This piece crosses a hand trainer's frame behind the knuckles and stands on the table at both ends. x runs toward the elbow from the strip's centre line, y toward the thumb from midway between the ring and middle fingers, z up from the table (mm).

On top, at z = 37, sit a hand support, on M3 screws at (0, -30) and (0, 29), and a servo bracket, x -50 to 28, y 82 to 92, with 3.2 rivets at (-45, 87), (-36, 87) and (14, 87). A rail at z = 35 and a foot loop's tab share a rivet at (0, -48.5). The loop's 14 wide outer side ends at (-5, -97, 8). Going up, it leans 16° toward the hand and 10° toward the elbow, with rivets 6 and 15.5 up.

Two M3 stop posts, at (-2.5, 68.5) and (-30.5, 81.6), need 1 mm of setting each way in x. At the strip's height a gearbox fills x above 15 from y 47 to 65; lower down it reaches under the strip, to x = 6.

Servo torque about y: 0.95 N m, where an overload trip cuts the motor's current; 1.76 at stall. A button at (41, 112) takes 50 N. Twenty a year.

One strip of 2 mm 5052, laser-cut and bent at four places, gives both feet and the seats between them without tooling of its own. The heel turns through 159°, further than a V-die bends, so it is closed round an 8 mm bar in a vice.

The servo's torque runs from the bracket to the screw at y = 29, so the basic 14 mm strip widens to 18 mm there. At stall the plain section sees 1760 / (18 × 2² / 3) = 73 MPa in shear, an equivalent stress of 127 MPa. Corners and holes raise that, and I estimate a peak near the 193 MPa yield, so this piece relies on the 0.95 N m limit. Beside the first stop's slot the strip grows to 22 mm to make up for most of the 5.4 mm cut: 16.6 mm is left, which sees 80 MPa in shear at stall.

The thumb-side leg spreads to x = 37 at its sole. The button's 50 N then acts only 4 mm outside it, a twist of 0.2 N m. The other foot turns up at its heel round a 4 mm inside radius, which leaves room behind the loop's blind rivets.

A 46 x 6 mm slot between the support's screws and a 26 x 20 mm window in the leg save mass.

CAD program (build123d, mm):

```python
"""Front cross member.

z = 0 is under the strip, on top of the rail, 35 above the table. The solid's x starts at the strip's centre line;
the constants count x from the knuckles' axis, which lies FRONT_X nearer the fingertips.
"""

from math import asin, atan2, cos, degrees, hypot, radians, sin, tan
from build123d import *

THICK = 2
RIVET_HOLE = 3.3
M3_HOLE = 3.4
CORNER = 2
FRAME_Z = 35  # top of the rail
STRIP_W = 14
FRONT_X = 21
HEEL_R, LOOP_R = 4, 5  # the heel leaves room behind the toe's blind rivets
TOE_L = 21
TOE_RIVETS = (6, 15.5)
SPLAY = 10  # degrees; the heel is set toward the fingertips
FRONT_FOOT = dict(x=FRONT_X, rivet_y=-48.5, knee_y=-61, heel_y=-91, tab_y=-59.5, loop=(-72.5, 39), splay=SPLAY, leg_y=95)
SOLE_L, SOLE_R = 12, 3  # of the plain leg on the thumb side
NECK_X, NECK_Y = 32, 29  # the front member widens here, under the support, to carry the servo's torque into it
SOLE_X, HIP_DROP = 58, 6  # its plain leg widens to stand under the button
LEG_WINDOW = (26, 20)
STRIP_SLOT = (46, 6)
SERVO_Y = 94  # face of the uprights
BRACKET_X = (-29, 49)
BRACKET_Y = 82  # free edge of its base
BRACKET_RIVETS = [(x, 87) for x in (-24, -15, 35)]
FINGER_RANGE = 90
CHEEK_R = 15
DRIVE_CHEEK_DROP = 22
OVERRUN = 2  # degrees from each end of a stroke to its stop
DOG, DOG_SHIFT = (5.5, 6), 1  # across flats, high; 1 each way sets a stop by 2.7 degrees
DOG_TONGUE_W = 6.6
DOG_PAD_X = 36
LUG_X = 22
LUG_Z = -6
EXTENSION_DOG = (CHEEK_R * cos(radians(OVERRUN)) + DRIVE_CHEEK_DROP * sin(radians(OVERRUN)) + DOG[0] / 2, 68.5)
FLEXION_DOG = (LUG_X * cos(radians(FINGER_RANGE + OVERRUN)) + LUG_Z * sin(radians(FINGER_RANGE + OVERRUN)) - DOG[0] / 2, 81.6)
RUNNERS_Y = (-30, 29)


def polar(point, length, angle):
    return point[0] + length * cos(radians(angle)), point[1] + length * sin(radians(angle))


def straight(a, b):
    """Start, end and heading of the tangent from a to b. Each is a point (u, v) or a circle (u, v, r), with r > 0 in a left turn."""
    ra, rb = (c[2] if len(c) > 2 else 0 for c in (a, b))
    du, dv = b[0] - a[0], b[1] - a[1]
    heading = degrees(atan2(dv, du) - asin((rb - ra) / hypot(du, dv)))
    return polar(a, -ra, heading + 90), polar(b, -rb, heading + 90), heading


def turn(circle, before, after):
    return (after - before) % 360 if circle[2] > 0 else -((before - after) % 360)


def outline(plane, corners):
    """A face whose edge runs through the points and round the circles."""
    sides = [straight(a, b) for a, b in zip(corners, corners[1:] + corners[:1])]
    with BuildSketch(plane) as sketch:
        with BuildLine():
            for corner, before, (start, end, heading) in zip(corners, sides[-1:] + sides, sides):
                if len(corner) > 2:
                    ThreePointArc(before[1], polar(corner, -corner[2], before[2] + turn(corner, before[2], heading) / 2 + 90), start)
                Line(start, end)
        make_face()
    return sketch.sketch


def shifted(path, t, left=0):
    """A strip's path has its two ends and, for each bend, the centre and the inside radius: gives the line so far left of its middle."""
    bends = [(u, v, r + (t / 2 if r > 0 else -t / 2)) for u, v, r in path[1:-1]]
    middle = [path[0], *bends, path[-1]]
    first, last = straight(*middle[:2])[2], straight(*middle[-2:])[2]
    return [polar(path[0], left, first + 90), *((u, v, r - left) for u, v, r in bends), polar(path[-1], left, last + 90)]


def section(plane, t, path):
    """The side view of a bent strip."""
    back = [(*c[:2], -c[2]) if len(c) > 2 else c for c in reversed(shifted(path, t, t / 2))]
    return outline(plane, shifted(path, t, -t / 2) + back)


def splayed_strip(t, path, offsets):
    """A strip bent about x, whose flats slant so that each end and bend lies at its own offset in x."""
    middle = shifted(path, t)
    flats = [straight(a, b) for a, b in zip(middle, middle[1:])]
    with BuildPart() as strip:
        for k, (start, end, heading) in enumerate(flats):
            a, b, along = Vector(offsets[k], *start), Vector(offsets[k + 1], *end), (0, *polar((0, 0), 1, heading))
            with BuildSketch(Plane(a, x_dir=(1, 0, 0), z_dir=along)):
                Rectangle(STRIP_W, t)
            extrude(amount=(b - a).length, dir=b - a)
            if k + 1 < len(flats):
                angle = turn(middle[k + 1], heading, flats[k + 1][2])
                with BuildSketch(Plane(b, x_dir=(1, 0, 0), z_dir=along)):
                    Rectangle(STRIP_W, t)
                revolve(axis=Axis((0, *middle[k + 1][:2]), (angle, 0, 0)), revolution_arc=abs(angle))
    return strip.part


def skid(foot):
    """The long outer side of a loop foot: a plane on its inner face at the heel, x across, y down along it; and its slant."""
    heel = (foot["heel_y"], HEEL_R + THICK - FRAME_Z, -HEEL_R - THICK)
    start, end, heading = straight(heel, (*foot["loop"], -LOOP_R))
    low, high = (z * tan(radians(foot["splay"])) for z in (heel[1], foot["loop"][1]))
    outward = (0, *polar((0, 0), 1, heading + 90))
    return Plane((low, *start), x_dir=(-1, 0, 0), z_dir=outward), (high - low) / hypot(end[0] - start[0], end[1] - start[1]), high


def on_skid(foot, along, out=0):
    plane, slant, _ = skid(foot)
    return Location(plane) * Pos(-slant * along, -along, out)


def plain_leg(foot):
    """The path from the sole up to the hip."""
    sole_y = foot["leg_y"] + 2 * THICK + SOLE_R
    return [(sole_y + SOLE_L, THICK / 2 - FRAME_Z), (sole_y, SOLE_R + THICK - FRAME_Z, -SOLE_R), (foot["leg_y"], -THICK, THICK)]


def make_cross_member(foot):
    toe = on_skid(foot, TOE_L, -THICK / 2).position
    path = [*plain_leg(foot), (foot["knee_y"], -THICK, THICK), (foot["heel_y"], HEEL_R + THICK - FRAME_Z, -HEEL_R), (toe.Y, toe.Z)]
    with BuildPart() as member:
        add(splayed_strip(THICK, path, [0, 0, 0, 0, on_skid(foot, 0).position.X, toe.X]))
        with Locations((0, foot["rivet_y"], THICK), *[on_skid(foot, along) for along in TOE_RIVETS]):
            Hole(RIVET_HOLE / 2, THICK)
        with Locations(*[(0, y, THICK) for y in RUNNERS_Y]):
            Hole(M3_HOLE / 2, THICK)
        with BuildSketch():
            with Locations((0, sum(RUNNERS_Y) / 2)):
                SlotOverall(*STRIP_SLOT, rotation=90)
        extrude(amount=THICK, mode=Mode.SUBTRACT)
    return member.part


left, right, neck, pad, toe = (x - FRONT_X for x in (*BRACKET_X, NECK_X, DOG_PAD_X, SOLE_X))
back, pad_y = FRONT_FOOT["leg_y"] - THICK, EXTENSION_DOG[1] - M3_HOLE / 2
leg = [(0, -FRAME_Z), (toe, -FRAME_Z), (toe, 2 * SOLE_R + THICK - FRAME_Z), (right, -HIP_DROP), (right, THICK), (0, THICK)]
with BuildPart() as member:
    extrude(section(Plane.YZ, THICK, [*plain_leg(FRONT_FOOT), (BRACKET_Y + CORNER, THICK / 2)]), amount=toe, dir=(1, 0, 0))
    extrude(outline(Plane.XZ, leg), amount=2 * SERVO_Y, both=True, mode=Mode.INTERSECT)
    add(make_cross_member(FRONT_FOOT))
    with BuildSketch():  # seat of the servo bracket
        Polygon((STRIP_W / 2, NECK_Y - STRIP_W / 2), (neck, NECK_Y), (neck, BRACKET_Y), (STRIP_W / 2, BRACKET_Y), align=None)
        with Locations(((left + right) / 2, (BRACKET_Y + back) / 2)):
            RectangleRounded(right - left, back - BRACKET_Y, CORNER)
        Polygon((neck, pad_y - pad + neck), (pad, pad_y), (pad, BRACKET_Y), (neck, BRACKET_Y), align=None)  # makes up for most of the slot beside it
        with Locations((FLEXION_DOG[0] - FRONT_X, FLEXION_DOG[1])):
            SlotCenterToCenter(2 * DOG_SHIFT, DOG_TONGUE_W)
    extrude(amount=THICK)
    with BuildSketch():  # slots of the stop dogs
        with Locations(*[(x - FRONT_X, y) for x, y in (EXTENSION_DOG, FLEXION_DOG)]):
            SlotCenterToCenter(2 * DOG_SHIFT, M3_HOLE)
    extrude(amount=THICK, mode=Mode.SUBTRACT)
    with BuildSketch(Plane.XZ.offset(-FRONT_FOOT["leg_y"])):
        with Locations(((right - STRIP_W / 2) / 2, THICK / 2 - FRAME_Z / 2)):
            RectangleRounded(*LEG_WINDOW, 2 * CORNER)
    extrude(amount=-2 * THICK, mode=Mode.SUBTRACT)
    with Locations(*[(x - FRONT_X, y, THICK) for x, y in BRACKET_RIVETS]):
        Hole(RIVET_HOLE / 2, THICK)

result = member.part
```
